Two upright posts on a glue feeder's cart need a grip across their tops. They are 20 mm square mild steel tubes with a 2 mm wall, 220 mm apart between centres, and their tops are cut at 45 degrees, rising outward to 670 mm above the floor. Workers push and pull the cart by this grip, and now and then lift its whole 23 kg over a threshold with one hand in the middle. The finished frame is coated, and hands meet every corner of it. We make 300 carts a year.

The worst case is the one-handed lift: 230 N in the middle of a 220 mm span gives at most 230 x 220 / 4 = 12.7 N m. A 20 mm square tube with a 2 mm wall and corners rounded 2 mm has a section modulus of 757 mm³, so the stress is 17 MPa. Strength does not ask for more, and the posts' own tube serves, which keeps one size in stock.

It is S235, sawn at 45 degrees at both ends, 240 mm long on top and 200 mm underneath. The mitres meet those of the posts face to face. The tube's ends are thus closed without caps, the weld runs round the whole joint, and no open edge is left for a hand or for spilt glue. The tube's corners are rounded 2 mm, which suits the grip.

CAD program (OpenSCAD, mm):

```openscad
// Handle bar, drawn on end: its length runs along z, with the origin in its middle, and the side that lies on top faces +x.

$fn = 96;

HANDLE_TUBE = 20;
HANDLE_WALL = 2;
HANDLE_X = 110;

module rounded_square(size, radius) {
    offset(r = radius)
        square(size - 2 * radius, center = true);
}

module square_tube() {
    difference() {
        rounded_square(HANDLE_TUBE, 2);
        rounded_square(HANDLE_TUBE - 2 * HANDLE_WALL, 0.5);
    }
}

// What lies beyond a 45 degree plane through z; slope says to which side it rises, the sign of z which end goes.
module mitre(z, slope) {
    end = sign(z) * HANDLE_TUBE;
    rotate([90, 0, 0])
        linear_extrude(2 * HANDLE_TUBE, center = true)
            polygon([
                [-HANDLE_TUBE, z - slope * HANDLE_TUBE],
                [HANDLE_TUBE, z + slope * HANDLE_TUBE],
                [HANDLE_TUBE, z + 2 * end],
                [-HANDLE_TUBE, z + 2 * end]
            ]);
}

difference() {
    linear_extrude(2 * (HANDLE_X + HANDLE_TUBE), center = true)
        square_tube();
    for (s = [-1, 1])
        mitre(s * HANDLE_X, s);
}
```
